- Lies under the battery of a quadcopter, on a flat aluminium deck, and protects the soft pack from the metal and from vibration.
- The pack is 90 × 43 × 22 mm with 3 mm rounded edges and weighs 208 g. It slides in lengthwise over the pad at every change, and a strap clamps it at each end.
- Height between the decks: 25 mm, of which 2 mm must stay free for swelling.
- Four posts, 5.5 mm thick, stand on a 50 mm square round the centre.
- Strap slots in the deck begin 42.2 mm from the centre, at both ends.
- 1,000 a year; -5 to 50 °C.

Height settles the thickness: 25 - 22 - 2 leaves 1 mm. Foam that thin still keeps the pouch cells off the metal. The straps don't press the pack down on it: they run upright round the pack's ends, from deck to deck, and squeeze it lengthwise.

The pad is 84 mm long. That supports the whole flat of the pack between its rounded ends and stops 0.2 mm short of the strap slots, so the straps run freely. At 42 mm wide it leaves 1.25 mm to the posts on each side and lies wholly under the pack.

The pack slides over it at every battery change, so the pad must not move. It is self-adhesive and stuck to the deck, with 2 mm corner radii so that no sharp corner lifts. A steel-rule die cuts it from sheet in one stroke.

CAD program (FreeCAD, mm):

```python
"""Battery pad."""

import FreeCAD as App
import Part
from FreeCAD import Vector

BATTERY_PAD = (84, 42, 1)  # under the whole flat of the battery
BATTERY_PAD_CORNER = 2


def rounded_slab(length, width, thickness, corner):
    slab = Part.makeBox(length, width, thickness, Vector(-length / 2, -width / 2, 0))
    upright = [
        e for e in slab.Edges
        if e.BoundBox.ZLength > thickness / 2
    ]
    return slab.makeFillet(corner, upright)


result = rounded_slab(*BATTERY_PAD, BATTERY_PAD_CORNER)
Part.show(result)
```
